- Pivot between the upper link and the elbow of a lifting arm.
- Datum: the joint's mid-plane; distances run along the pivot axis, alike on both sides.
- Link boss: 30.05 mm bore, reaching to ±86 mm.
- Spacers: from ±86 to ±89 mm. The elbow's fork is welded, and they are faced to its gap as measured.
- Bearing inner rings: 30 mm bore, from ±89 to ±114 mm.
- Boss, spacers and inner rings must turn as one and not creep.
- Load: 52 kN across the axis, shared by the two bearings. The joint rocks through 81°.
- The joint must come apart on site for a bearing change.
- 60 a year, in a dusty hall.

Each bearing takes 26 kN, centred 15.5 mm outside the end of the boss. If the boss bears only at its ends, a 30 mm pin bends by 26,000 × 15.5 / 2,650 = 152 MPa. If it bore evenly along its whole length, that would be 26,000 × (101.5 − 43) / 2,650 = 574 MPa. The boss is 50 mm outside and nearly seven times as stiff as the pin, so it bears mostly near its ends and the stress stays nearer the lower figure. Quenched and tempered 42CrMo4 yields at 750 MPa and can be ground to a smooth seat.

The pin is turned and ground to 29.97 mm, so it slides through rings and boss by hand. It is 226 mm long, 2 mm less than the 228 mm stack. Caps screwed to its ends therefore press on the bearing rings and not on the pin, which clamps the stack together. The 2 mm allow for the weld: in a fork welded 1 mm narrow the stack is 227 mm, and a pin only 0.4 mm shorter than the nominal stack would stand 0.6 mm proud, so that the caps land on it and the rings can creep. At 226 mm the pin is still 1 mm shorter than that stack. Each end has an M10 thread, 21 mm deep. Chamfers of 1 mm lead the pin in.

The model, in FreeCAD:

```python
"""Upper elbow pin. One end is at z = 0; the joint's mid-plane is at z = 113."""

import FreeCAD as App
import Part
from FreeCAD import Vector

Z = Vector(0, 0, 1)
NZ = Vector(0, 0, -1)
PIN_D = 30
PIVOT_B = 25
ELBOW_GAP = 178
PIN_SHORT = 2  # in a fork welded 1 mm narrow, 1 mm is still left between pin and caps
PITCH = {10: 1.5}


def tapped(at, size, depth, along):
    core, core_depth = core_of(size, depth)
    thread = Part.makeCylinder(size / 2, depth, at, along)
    drill = Part.makeCylinder(core / 2, core_depth, at, along)
    tip = Part.makeCone(core / 2, 0, 0.3 * core, at + along * core_depth, along)
    return thread.multiFuse([drill, tip]).removeSplitter()


def tapped_ends(length, size, depth):
    return [tapped(Vector(0, 0, length), size, depth, NZ), tapped(Vector(0, 0, 0), size, depth, Z)]


def core_of(size, depth):
    """Diameter and depth of the drill under a hole."""
    return size - PITCH[size], depth + 3 * PITCH[size]


def pin_of(d, length, edge):
    pin = Part.makeCylinder(d / 2, length)
    rims = [e for e in pin.Edges if isinstance(e.Curve, Part.Circle)]
    return pin.makeChamfer(edge, rims)


# A pin that is a little shorter than the stack which its end screws clamp.
length = ELBOW_GAP + 2 * PIVOT_B - PIN_SHORT
part = pin_of(PIN_D - 0.03, length, edge=1)
for hole in tapped_ends(length, 10, 21):
    part = part.cut(hole)

result = part
Part.show(result)
```
